Closing the back of a flat motor, this part holds the rear bearing and the encoder. Its datum is the joint face on the frame, forward positive. The frame has a 191 H7 bore, to be sealed, and M8 threads 19 mm deep on a 226 mm circle at 60°, 150°, 240° and 330°. Its outline at the joint, which the bracket follows, is 215.1 mm across flats 134.1 mm wide; a notch of 15.9 mm radius at each of the four corners leaves room for the motor's mounting screws. The 30 × 62 × 16 bearing lies from −5 to +11 mm; its outer ring must slide as the shaft warms, pushed by a spring washer 2.8 mm high behind it. The load is 1,200 N radially. The rotor has a 90 mm hollow from +12 to +16 mm. Coil connections reach back to −3.3 mm between radii 70 and 88 mm. The encoder seats at −11 mm with a 49.97 mm pilot 3 mm long and four M3 screws on a 69 mm circle at 45°, 135°, 225° and 315°; its cover takes M4 screws on a 68 mm square. 1,500 a year.

Cast iron grows at nearly the same rate as the bearing and wears well, so the outer ring slides directly in a 62 H7 bore and no liner is needed. Sand casting suits the plain shape. Spigot, bearing seat and encoder register are turned in one chucking, which lines up frame, shaft and encoder.

The bearing sits in an 80 mm boss that reaches to +13 mm. It enters the rotor's hollow, 5 mm clear all round and 3 mm from its floor, and so saves length. A step at −7.8 mm backs the spring washer.

The plate is 10 mm thick. A cast hollow, 5 mm deep from the joint face, clears the coil connections by 1.7 mm. The spigot is 190.98 mm and 6 mm long, with a groove for a 2 mm O-ring. Behind, a raised 92 mm seat carries the tapped holes for encoder and cover.

CAD program (build123d, mm):

```python
"""Rear bracket."""

import math
from build123d import *

PITCH = {2.5: 0.45, 3: 0.5, 4: 0.7, 5: 0.8, 8: 1.25}
TAP_DRILL = {2.5: 2.05, 3: 2.5, 4: 3.3, 5: 4.2, 8: 6.8}
CLEARANCE = {2.5: 2.7, 3: 3.4, 4: 4.5, 5: 5.5, 8: 9.0}
RUN_OUT = 2.5  # pitches of drilled hole under a blind thread
DRILL_POINT = 140
EDGE = 0.5  # chamfer on machined edges
DRAFT = 1  # degrees, on the outside of castings
CORE_DRAFT = 2  # degrees, in their hollows
BODY = 216  # across flats
FLAT = 135
NOTCH_R = 15.5
BODY_CORNER_R = 2
FRAME_L = 51
FRAME_DRAFT = 0.5  # so that the frame leaves its die
REAR_T = 10
REAR_EDGE_R = 1.5
REAR_REBATE = (1.2, 1)  # width and depth, along the rear bracket's joint
BOLT_CIRCLE = 226
BOLT_ANGLE = 60
BOLT = 8
REAR_REGISTER = 191
SPIGOT_L = 6
SPIGOT_WALL = 5
SPIGOT_PLAY = 0.02  # as turned; the frame's bore widens by 0.05 more once the frame is shrunk on the stator
RING_DEPTH = 1.5  # from the bore to the groove's floor
RING_W = 2.65
RING_AT = 1.85  # from the joint face to the groove
CAST_FILLET = 3
REAR_BEARING = (30, 62, 16)
REAR_BEARING_Z = 11  # its front face
WAVE_WASHER = (52.3, 61.6, 0.7, 2.8)  # bore, outside, sheet, working height
REAR_BOSS_D = 80
REAR_BOSS_Z = 13
REAR_HUB_D = 110
REAR_HUB_Z = 8
REAR_POCKET_Z = -5
SEAT = 92  # the encoder's machined seat
SEAT_CORNER_D = 116
SEAT_Z = -REAR_T - 1
ENCODER_REGISTER = 50
BASE_SCREW = 3
BASE_SCREW_CIRCLE = 69
BASE_THREAD_DEPTH = 7
COVER_SCREW = 4
COVER_SCREW_SQUARE = 68
COVER_THREAD_DEPTH = 9


def polar(radius, degrees):
    return radius * math.cos(math.radians(degrees)), radius * math.sin(math.radians(degrees))


def lean(height, degrees):
    """How far a drafted wall moves over its height."""
    return abs(height) * math.tan(math.radians(degrees))


def around(circle, first, count=4):
    """Evenly spaced points on a circle of that diameter."""
    return [polar(circle / 2, first + 360 * i / count) for i in range(count)]


def square(side):
    return around(side * math.sqrt(2), 45)


BOLT_POINTS = around(BOLT_CIRCLE, BOLT_ANGLE)
BASE_POINTS = around(BASE_SCREW_CIRCLE, 45)
COVER_POINTS = square(COVER_SCREW_SQUARE)


def broken(corners):
    """The points of a half section. A corner (r, z, c) is chamfered by c; (r, z, (radial, axial)) has a lead-in."""
    points = []
    for i, (r, z, *size) in enumerate(corners):
        if not size:
            points.append((r, z))
            continue
        radial, axial = size[0] if isinstance(size[0], tuple) else size * 2
        for other_r, other_z, *_ in (corners[i - 1], corners[(i + 1) % len(corners)]):
            along_z = abs(other_z - z) > abs(other_r - r)
            points.append((r, z + math.copysign(axial, other_z - z)) if along_z else (r + math.copysign(radial, other_r - r), z))
    return points


def half_section(corners):
    with BuildSketch(Plane.XZ) as sketch:
        with BuildLine():
            Polyline(broken(corners), close=True)
        make_face()
    return sketch.sketch


def bore_section(bore):
    """The room inside a bore, whose chamfers open outward."""
    (r_first, z_first, *_), (r_last, z_last, *_) = bore[0], bore[-1]
    return half_section([(0, z_first), *broken([(2 * r_first, z_first), *bore, (2 * r_last, z_last)])[1:-1], (0, z_last)])


def drill_depth(thread, depth):
    return depth + RUN_OUT * PITCH[thread]


def tapped_hole(thread, depth):
    """A blind tapped hole down from z = 0, with its run-out and drill point."""
    core, floor = TAP_DRILL[thread] / 2, -drill_depth(thread, depth)
    point = floor - lean(core, 90 - DRILL_POINT / 2)
    with BuildPart(mode=Mode.PRIVATE) as hole:
        revolve(half_section([(0, 0), (thread / 2, 0), (thread / 2, -depth), (core, -depth), (core, floor), (0, point)]), Axis.Z)
    return hole.part


def drafted(outline, start, end, degrees):
    """An outline raised from z = start to z = end, narrowing by its draft."""
    base = Plane((0, 0, start), z_dir=(0, 0, end - start))
    with BuildPart(mode=Mode.PRIVATE) as prism:
        extrude(Pos(0, 0, start) * outline, abs(end - start), dir=base.z_dir)
        draft(prism.faces().filter_by(Plane.XY, reverse=True), base, degrees)
    return prism.part


def body_outline(inset=0.0):
    """Four flats with a notch at each corner, for the motor's mounting screws."""
    with BuildSketch() as sketch:
        Rectangle(BODY - 2 * inset, FLAT - 2 * inset)
        Rectangle(FLAT - 2 * inset, BODY - 2 * inset)
        corners = sketch.vertices().sort_by_distance((0, 0, 0))
        fillet(corners[:4], NOTCH_R + inset)
        fillet(sketch.vertices().sort_by_distance((0, 0, 0))[-8:], BODY_CORNER_R - inset / 2)
    return sketch.sketch


def seat_outline():
    with BuildSketch() as sketch:
        Rectangle(SEAT, SEAT)
        Circle(SEAT_CORNER_D / 2, mode=Mode.INTERSECT)
    return sketch.sketch


def spigot_corners(register, way):
    """A spigot's outside from its root to its tip, standing toward +z or -z from z = 0."""
    r, floor = (register - SPIGOT_PLAY) / 2, register / 2 - RING_DEPTH
    groove = [(r, way * RING_AT), (floor, way * RING_AT), (floor, way * (RING_AT + RING_W)), (r, way * (RING_AT + RING_W))]
    return [(r, 0), *groove, (r, way * SPIGOT_L, EDGE)]


def pocket_section(hub_d, hub_z, register, rim_z, floor_z):
    """The drafted hollow between a bracket's hub and its spigot."""
    inner, outer = hub_d / 2, register / 2 - SPIGOT_WALL
    with BuildSketch(Plane.XZ) as sketch:
        with BuildLine():
            beyond = rim_z + math.copysign(SPIGOT_L, rim_z - floor_z)
            FilletPolyline(
                (inner + lean(hub_z - floor_z, CORE_DRAFT) - lean(beyond - floor_z, CORE_DRAFT), beyond),
                (inner + lean(hub_z - floor_z, CORE_DRAFT), floor_z),
                (outer - lean(rim_z - floor_z, CORE_DRAFT), floor_z),
                (outer + lean(beyond - rim_z, CORE_DRAFT), beyond),
                radius=(0, CAST_FILLET, CAST_FILLET, 0),
                close=True,
            )
        make_face()
    return sketch.sketch


REAR_INSET = lean(FRAME_L, FRAME_DRAFT)  # the rear bracket follows the frame's smaller end
REAR_SPIGOT = spigot_corners(REAR_REGISTER, 1)
REAR_TURNED = [*REAR_SPIGOT, (REAR_HUB_D / 2 + 1, SPIGOT_L), (REAR_HUB_D / 2 + 1, REAR_HUB_Z), (0, REAR_HUB_Z), (0, 0)]
WAVE_SEAT_Z = REAR_BEARING_Z - REAR_BEARING[2] - WAVE_WASHER[3]
REAR_BORE = [
    (REAR_BEARING[1] / 2, REAR_BOSS_Z, EDGE),
    (REAR_BEARING[1] / 2, WAVE_SEAT_Z),
    (ENCODER_REGISTER / 2, WAVE_SEAT_Z),
    (ENCODER_REGISTER / 2, SEAT_Z, EDGE),
]


def rear_boss_section(stock=0.0):
    """The boss round the bearing, with its cast fillet."""
    r, top = REAR_BOSS_D / 2, REAR_BOSS_Z + stock
    foot = r + lean(REAR_BOSS_Z - REAR_HUB_Z, CORE_DRAFT)
    with BuildSketch(Plane.XZ) as sketch:
        with BuildLine():
            corners = [(0, top), (r - lean(stock, CORE_DRAFT), top), (foot, REAR_HUB_Z), (foot + 2 * CAST_FILLET, REAR_HUB_Z), (foot + 2 * CAST_FILLET, 0), (0, 0)]
            FilletPolyline(corners, radius=(0, 0, CAST_FILLET, 0, 0, 0), close=True)
        make_face()
    return sketch.sketch


def rear_plate(stock=0.0):
    """The rear bracket's plate and encoder seat, with stock on the faces that are turned."""
    with BuildPart(mode=Mode.PRIVATE) as plate:
        add(drafted(body_outline(REAR_INSET - lean(REAR_T, DRAFT)), -REAR_T, -REAR_REBATE[0], DRAFT))
        fillet(plate.faces().sort_by(Axis.Z)[0].edges(), REAR_EDGE_R)
        add(drafted(body_outline(REAR_INSET + REAR_REBATE[1]), -REAR_REBATE[0], stock, CORE_DRAFT))
        add(drafted(seat_outline(), -REAR_T, SEAT_Z - stock, CORE_DRAFT))
    return plate.part


def rear_pocket_section():
    return pocket_section(REAR_HUB_D, REAR_HUB_Z, REAR_REGISTER, SPIGOT_L, REAR_POCKET_Z)


with BuildPart() as bracket:
    add(rear_plate())
    revolve(half_section(REAR_TURNED), Axis.Z)
    revolve(rear_boss_section(), Axis.Z)
    revolve(bore_section(REAR_BORE), Axis.Z, mode=Mode.SUBTRACT)
    revolve(rear_pocket_section(), Axis.Z, mode=Mode.SUBTRACT)
    with Locations(BOLT_POINTS):
        Hole(CLEARANCE[BOLT] / 2)
    with Locations([Location((x, y, SEAT_Z), (180, 0, 0)) for x, y in COVER_POINTS]):
        add(tapped_hole(COVER_SCREW, COVER_THREAD_DEPTH), mode=Mode.SUBTRACT)
    with Locations([Location((x, y, SEAT_Z), (180, 0, 0)) for x, y in BASE_POINTS]):
        add(tapped_hole(BASE_SCREW, BASE_THREAD_DEPTH), mode=Mode.SUBTRACT)

result = bracket.part
```
